A coloured line runs round the chest panel of a white robot, up over the shoulders and behind the neck. Design that line as a separate piece.

- Datum: the neck axis at floor level. The seat's middle line passes 156 mm in front at 133 high, 50 to each side and 123 in front at 248, 57 to each side and 25 in front at 375, and closes 57 behind at 375.
- The seat is a recess 0.7 mm deep in the body's curved skin. Its outer edge lies 4.45 mm outside the middle line; the chest panel's edge lies 4.4 inside it.
- Both edges aim at one point inside the body, 45 mm behind the axis and 150 high.
- The panel stands 1.7 mm above the skin.
- Nothing may show from outside that holds the loop. It gets wiped daily and knocked by toys.
- Yearly need: 2,000.

The colour has to last through wiping and knocks, so it goes right through the material: ABS, moulded in purple, not a painted groove. A closed loop in one piece has no joint to lift.

It is 8.6 mm wide, which leaves 0.15 mm to the body's edge and 0.1 to the panel. It reaches 0.65 mm down into the 0.7 recess, so 0.05 is left for adhesive, and stands 2.3 above the skin, 0.6 above the panel. That makes it 2.95 mm thick.

The loop climbs from the chest to behind the neck, so no mould opening straight up or straight forward suits all of it. The mould opens 35 degrees forward of upright. The edges aim at the same inner point as the seat's, so they fit it all the way round and each draws from one half of the mould. A small flat at the lowest tip takes the gate.

The model, in build123d:

```python
"""Chest loop. Its origin is the point that its edges aim at, 45 behind the neck axis and 150 above the floor; x runs across the robot, and z leans 35 degrees forward of upright, the way the mould opens."""

import math
from functools import cache
from build123d import *

FLOOR_Z = 47
SEAM_Z = 75
SKIRT_ROUND = (24, 27)  # in plan, in height
BODY_ROWS = [(75, 160, 163, 190, 2.35), (105, 158.5, 160, 184, 2.35), (140, 156, 155, 174, 2.35), (180, 152, 147, 159, 2.3),
             (215, 147, 138, 143, 2.3), (252, 138, 127, 127, 2.3), (300, 120, 108, 108, 2.3), (330, 105, 93, 93, 2.25),
             (348, 94, 82, 82, 2.2), (363, 79, 70, 70, 2.1), (373, 66, 59, 59, 2), (382, 51, 47, 47, 2), (389, 34, 32, 32, 2), (393, 17, 16, 16, 2)]
LOOP = [(0, -156, 133), (14, -155, 137), (25, -153, 148), (34.5, -148, 166), (44.5, -136, 207), (50, -123, 248), (53, -105, 290), (55.5, -82, 331),
        (56.5, -55, 360), (57, -25, 375), (56.5, 2, 379), (51, 27, 377), (32, 49, 375), (0, 57, 375)]
LOOP_W = 8.6
LOOP_PROUD = 2.3
RECESS = 0.7
GATE_LAND = 0.8  # a flat at the tip of loop and chest panel
CHEST_APEX, CHEST_PULL = (0, 45, 150), 35  # the trim's edges aim at this point; its mould opens this far from upright


def polar(radius, degrees):
    return radius * math.cos(math.radians(degrees)), radius * math.sin(math.radians(degrees))


def ring(points):
    """A closed smooth curve."""
    return Wire([Edge.make_spline(list(points), periodic=True, parameters=list(range(len(points) + 1)))])


def closed(half):
    """The points of a symmetric ring, from those of its right half."""
    return [Vector(p) for p in half] + [Vector(-p[0], *p[1:]) for p in half[-2:0:-1]]


def oval(half_width, below, above, full, count=32, start=90):
    """Points of a superellipse: 2 is an ellipse, more is fuller."""
    ways = [polar(1, 360 * k / count + start) for k in range(count)]
    sizes = [(abs(u) ** full + abs(v) ** full) ** (-1 / full) for u, v in ways]
    return [(half_width * s * u, (above if v > 0 else below) * s * v) for (u, v), s in zip(ways, sizes)]


def shifted(profile, by):
    """A profile moved square to itself, toward the left of its run."""
    out = []
    for k, (u, v) in enumerate(profile):
        way = sum(((Vector(*b) - Vector(*a)).normalized() for a, b in zip(profile[max(k - 1, 0):k + 1], profile[max(k - 1, 0) + 1:k + 2])), Vector()).normalized()
        out.append((u - by * way.Y, v + by * way.X))
    return out


BACK = (0, 1, 0)


@cache
def trunk(out=0.0):
    """The pear-shaped body without the bulges over its wheels, grown by out."""
    _, half, front, back, full = BODY_ROWS[0]
    skirt = [polar(1, a) for a in range(90, 0, -15)]
    rows = [(FLOOR_Z + SKIRT_ROUND[1] * (skirt[0][1] - s), *(v - SKIRT_ROUND[0] * (1 - c) for v in (half, front, back)), full) for c, s in skirt]
    rows += [BODY_ROWS[0], (SEAM_Z + 11, half - 0.45, front - 0.7, back - 1.4, full), *BODY_ROWS[1:]]
    sides = [shifted([(r[i], r[0]) for r in rows], -out) for i in (1, 2, 3)]
    wires = []
    for k, row in enumerate(rows):
        z, half, front, back = (sides[0][k][1], *(s[k][0] for s in sides)) if k else (FLOOR_Z - out, *row[1:4])
        wires.append(ring([(x, y, z) for x, y in oval(half, front, back, row[4])]))
    return Solid.make_loft(wires)


CHEST_PLANE = Plane(CHEST_APEX, x_dir=(1, 0, 0), z_dir=(0, -polar(1, CHEST_PULL)[1], polar(1, CHEST_PULL)[0]))


@cache
def chest_cone(across):
    """All within the line that runs so far outside the middle of the chest loop."""
    points, apex, face = closed(LOOP), Vector(CHEST_APEX), trunk().faces().sort_by(SortBy.AREA)[-1]
    rays = []
    for k, p in enumerate(points):
        along = (points[(k + 1) % len(points)] - p).normalized() + (p - points[k - 1]).normalized()
        rays.append(p + along.cross(face.normal_at(p)).normalized() * across - apex)
    return Solid.make_loft([ring([apex + r * (height / r.dot(CHEST_PLANE.z_dir)) for r in rays]) for height in (40, 420)], ruled=True)


def chest_local(part):
    """A piece of the chest, turned so that its mould opens along z."""
    with BuildPart() as p:
        add(CHEST_PLANE.to_local_coords(part).solids())
        split(bisect_by=Plane((0, p.part.bounding_box().min.Y + GATE_LAND, 0), z_dir=BACK))
    return p.part


with BuildPart() as p:
    add(chest_cone(LOOP_W / 2) & trunk(LOOP_PROUD))
    add(trunk(0.05 - RECESS), mode=Mode.SUBTRACT)
    add(chest_cone(-LOOP_W / 2), mode=Mode.SUBTRACT)

result = chest_local(p.part)
```
